This cam gives a hand-worked switch its three positions: off, and 45 degrees to either side.
- Two opposed rollers, 8 mm in diameter and 6.4 mm long, press on its edge. Each pushes with 486 N when its axis is 31 mm from the centre, and 37.4 N less for every millimetre it moves in. They may move in 7.7 mm.
- Contacts first touch 23 degrees from off. A lever released well before that must return to off; released later, it must drive home against 5 to 11 N m of drag.
- The hand may need 27 N m at most.
- It sits on a 16 mm square shaft, two opposite corners of which point at the rollers in the off position.
- Housing stops, between radii 28 and 35 mm, are placed for a 10 mm wide lug at right angles to the rollers. Forcing the lever puts 71 N m on them.
- The forks that hold the rollers leave 7 mm for its thickness.

Rollers pressed on with up to 486 N need a hard, smooth edge. The cam is blanked from 5 mm 16MnCr5, its two tracks are milled, and it is case hardened. Hollows of 3.2 mm radius let a 6 mm cutter in, and two 5.5 mm holes locate the blank.

- The off notch lets the rollers in by 6.2 mm, where they press with about 255 N. Its flanks lift them 31 mm per radian, so it holds 2 x 255 N x 31 mm = 16 N m before friction.
- The crest stands at 19 degrees, 4 before first contact, and is rounded by only 0.8 mm to keep the dead centre narrow.
- The far flank still falls at 45 degrees, so the springs press the cam against its stops. It steepens toward its end, because the springs ease as the rollers move in. A flatter flank, with its corners at radii of 23.3 and 17 mm, would press with only 2 x 201 N x 20.9 mm = 8.4 N m, and give less than 11 N m from about 40 degrees on: against the full drag, a lever let go gently there would stay up to 5 degrees short. With the corners at 24 and 15.5 mm the springs give 2 x 200 N x 29.4 mm = 11.8 N m at the stop and about 11 N m or more on the way there, with the rollers still within their 7.7 mm. Against the full drag that is still too little: near the stop the track pushes each roller sideways with about 250 N, and even greased, at a friction of 0.1, the forks lose over a tenth of the springs' 200 N as they slide, which leaves about 10 N m. So the contacts must also be kept greased, to drag by 9 N m at most; stronger springs would take the hand, which already works against 13 + 11 N m before friction, past its 27 N m. A first cam must be tried against the full drag.
- Two lugs reach 34 mm radius. At 71 N m each meets its stop with 1.15 kN on 5 x 4.5 mm, 51 MPa.

CAD program (FreeCAD, mm):

```python
"""Detent cam."""

import FreeCAD as App
import Part
from FreeCAD import Vector
from math import cos, radians, sin, tan

THROW = 45  # from off to either side
POSE = 19
CAM_T = 5
# (angle, radius, rounding): the flank past the crest steepens toward the stop, where the springs are weakest
CAM_TRACK = [(0, 18, 3.2), (10, 24.2, 8), (POSE, 27.3, 0.8), (32.6, 24, 8.5), (THROW + 4, 15.5, 3.2), (66, 25, 3)]
LUG_ROOT, LUG_R, LUG_W = 26, 34, 10
CAM_HOLES = [((x * 13.5, -x * 13.5), 5.5) for x in (1, -1)]  # locate the blank
DETENT_ANGLE = 45
SHAFT_SQUARE = 16
SHAFT_R = 1.5
DRIVE_PLAY = 0.25  # outlasts blanking, hardening and plating


def polar(r, angle, across=0):
    """The point r out along that angle and `across` to the left of it."""
    c, s = cos(radians(angle)), sin(radians(angle))
    return r * c - across * s, r * s + across * c


def square(side, r):
    return [(x * side / 2, y * side / 2, r) for x, y in ((1, 1), (-1, 1), (-1, -1), (1, -1))]


def rounded(corners):
    """The face inside corners (x, y, radius)."""
    points = [Vector(x, y, 0) for x, y, _ in corners]
    arcs = []
    for i, (_, _, r) in enumerate(corners):
        p = points[i]
        back = (points[i - 1] - p).normalize()
        ahead = (points(i + 1) - p).normalize() if callable(points) else (points[(i + 1) % len(points)] - p).normalize()
        half = back.getAngle(ahead) / 2
        inward = (back + ahead).normalize()
        reach = r / tan(half)
        arcs.append((p + back * reach, p + inward * (r / sin(half) - r), p + ahead * reach))
    edges = []
    for i, (start, middle, end) in enumerate(arcs):
        edges.append(Part.LineSegment(arcs[i - 1][2], start).toShape())
        edges.append(Part.Arc(start, middle, end).toShape())
    return Part.Face(Part.Wire(edges))


def pierced(outline, holes, *openings):
    """The plate of thickness CAM_T with its round holes and openings."""
    plate = rounded(outline).extrude(Vector(0, 0, CAM_T))
    tools = [Part.makeCylinder(d / 2, CAM_T + 2, Vector(*at, -1)) for at, d in holes]
    for opening in openings:
        tools.append(rounded(opening).translated(Vector(0, 0, -1)).extrude(Vector(0, 0, CAM_T + 2)))
    return plate.cut(tools)


def lugged(track, root=LUG_ROOT):
    """An outline that has the track to both sides of each roller, and two stop lugs."""
    corners = []
    for middle in (DETENT_ANGLE, DETENT_ANGLE + 180):
        corners += [(*polar(r, middle + angle), edge) for angle, r, edge in sorted({(side * a, r, e) for a, r, e in track for side in (1, -1)})]
        corners += [(*polar(r, middle + 90, side * LUG_W / 2), 1.5) for r, side in ((root, -1), (LUG_R, -1), (LUG_R, 1), (root, 1))]
    return corners


DRIVE_HOLE = square(SHAFT_SQUARE + DRIVE_PLAY, SHAFT_R)

result = pierced(lugged(CAM_TRACK), CAM_HOLES, DRIVE_HOLE)
Part.show(result)
```
